- Guides the lower end of a servo's output shaft, where it passes through a nylon deck.
- Shaft: hardened steel, 1.33 mm, swinging up to 92 degrees each way, with up to 38 N sideways.
- Datum: the deck's underside, z up. The hole in the nylon is 1.94 mm across. The deck is 0.9 mm thick; above it a nylon saddle backs the hole on one side only, up to z = 2.0.
- On the open side a wheel's teeth sweep past, 1.05 mm from the shaft's axis, between z = 1.1 and 1.7.
- A free-running gear turns above z = 2.05.
- From below, a recess 4.0 mm across and 0.25 mm deep; a sensor body then covers it.
- Greased; 100,000 a year.

The passing wheel sets the outside. The bush must stay within 1.05 mm of the axis, so it is 1.96 mm across and clears the teeth by 0.07 mm. With a bore of 1.35 mm that leaves a wall of 0.3 mm, too thin for a plastic sleeve under this load. Phosphor bronze carries it: 38 / (1.35 x 1.85) = 15 MPa on a slow, greased shaft.

The length of 1.85 mm uses the saddle's backing above the deck and ends 0.2 mm short of the gear, so the two never rub.

A press in nylon can relax. A collar, 3.8 mm across and 0.2 mm thick, therefore sits in the recess, where the sensor's body traps it. The bush is pressed in from below, with a 0.1 mm chamfer at its top. It is turned and drilled on the bar, then reamed, and a small countersink at the lower end guides the shaft in.

The model, in build123d:

```python
"""Deck bush."""

from collections import namedtuple
from build123d import *

LOOSE = 0.2
Stage = namedtuple("Stage", "module angle shift pinion wheel pinion_d wheel_z face")
SECOND = Stage(0.3, 20, 0.5, 8, 32, 3.22, 1.15, 0.7)
DECK_T = 0.9
SENSOR_BORE = 1.35
DECK_BUSH_D, DECK_COLLAR_D, DECK_COLLAR_T = 1.96, 3.8, 0.2
DECK_BUSH_L = DECK_T + SECOND.wheel_z - LOOSE
BREAK = 0.1  # chamfer on turned edges
UP = (Align.CENTER, Align.CENTER, Align.MIN)


def under(z):
    """The plane at z, facing down."""
    return Plane((0, 0, z), x_dir=(1, 0, 0), z_dir=(0, 0, -1))


def top_edges(part):
    return part.faces().sort_by(Axis.Z)[-1].outer_wire().edges()


with BuildPart() as bush:
    Cylinder(DECK_BUSH_D / 2, DECK_BUSH_L, align=UP)
    chamfer(top_edges(bush), BREAK)
    Cylinder(DECK_COLLAR_D / 2, DECK_COLLAR_T, align=UP)
    with Locations(under(0)):
        CounterSinkHole(SENSOR_BORE / 2, SENSOR_BORE / 2 + BREAK, counter_sink_angle=90)

result = bush.part
```
